Each rotor boom of a vertical take-off drone is bolted up under the wing and removed for transport. This part is the fixed thread inside the wing.

Datum: midway between the two bolts, at the upper ends of their sleeves; y along the span, z up.
- Two vertical M5 bolts at y = ±20.5 reach z = 10.
- Each bolt runs in a hollow sleeve of 8 mm outside diameter. The sleeve enters the part from below and must be located by it, since the sleeves position the boom.
- Two plywood ribs, 6 mm thick, stand at y = ±31 on centres and carry the part.
- With one rotor at full thrust and the other stopped, the boom pushes up on this part with 746 N through both sleeves, or pulls down with 526 N on both bolts.
- The bolts are undone at every trip.
- The need is 160 a year.

Repeated bolting calls for a strong thread, so I use 7075-T6. A 12 x 12 mm square bar, 68 mm long, reaches the outer faces of both ribs. Square holes in the ribs then keep it from turning and hold its threads upright.

Each M5 thread has a counterbore from below, 8.1 mm wide and 3 mm deep, which centres the sleeve with 0.1 mm of play. A 0.5 mm lead-in helps it enter. The remaining 9 mm of thread is 1.8 diameters.

The upward push is the worst: each sleeve brings 373 N, 10.5 mm from the rib's middle, or 3.9 N m. Counting only the 3.9 mm of width left beside the counterbore, the stress is about 42 MPa. The bar is sawn from stock; all holes are made in one set-up, which keeps their pitch true.

The part in FreeCAD (millimetres):

```python
"""Nut bar. It lies in square holes of both boom ribs, which keep its threads plumb; it is bonded there with a master boom bolted on.

The origin is the middle of the bar, 3 above the brief's datum at the upper ends of the sleeves."""

import FreeCAD as App
import Part
from FreeCAD import Vector

PLY_HEAVY = 6
BOOM_RIB_GAP = 62
BOLT_Y = 20.5
NUT_BAR = (12, 12)
NUT_BAR_LONG = BOOM_RIB_GAP + PLY_HEAVY
BOLT_SLEEVE = (8, 5.4)
SLEEVE_SEAT = (BOLT_SLEEVE[0] + 0.1, 3, 0.5)  # its counterbore in the nut bar: diameter, depth, lead-in

d, deep, lead = SLEEVE_SEAT
bar = Part.makeBox(NUT_BAR[0], NUT_BAR_LONG, NUT_BAR[1],
                   Vector(-NUT_BAR[0] / 2, -NUT_BAR_LONG / 2, -NUT_BAR[1] / 2))
for side in (1, -1):
    base = Vector(0, side * BOLT_Y, -NUT_BAR[1] / 2)
    bar = bar.cut(Part.makeCylinder(2.5, NUT_BAR[1], base))  # M5
    bar = bar.cut(Part.makeCylinder(d / 2, deep, base))
    bar = bar.cut(Part.makeCone(d / 2 + lead, d / 2, lead, base))

result = bar
Part.show(result)
```
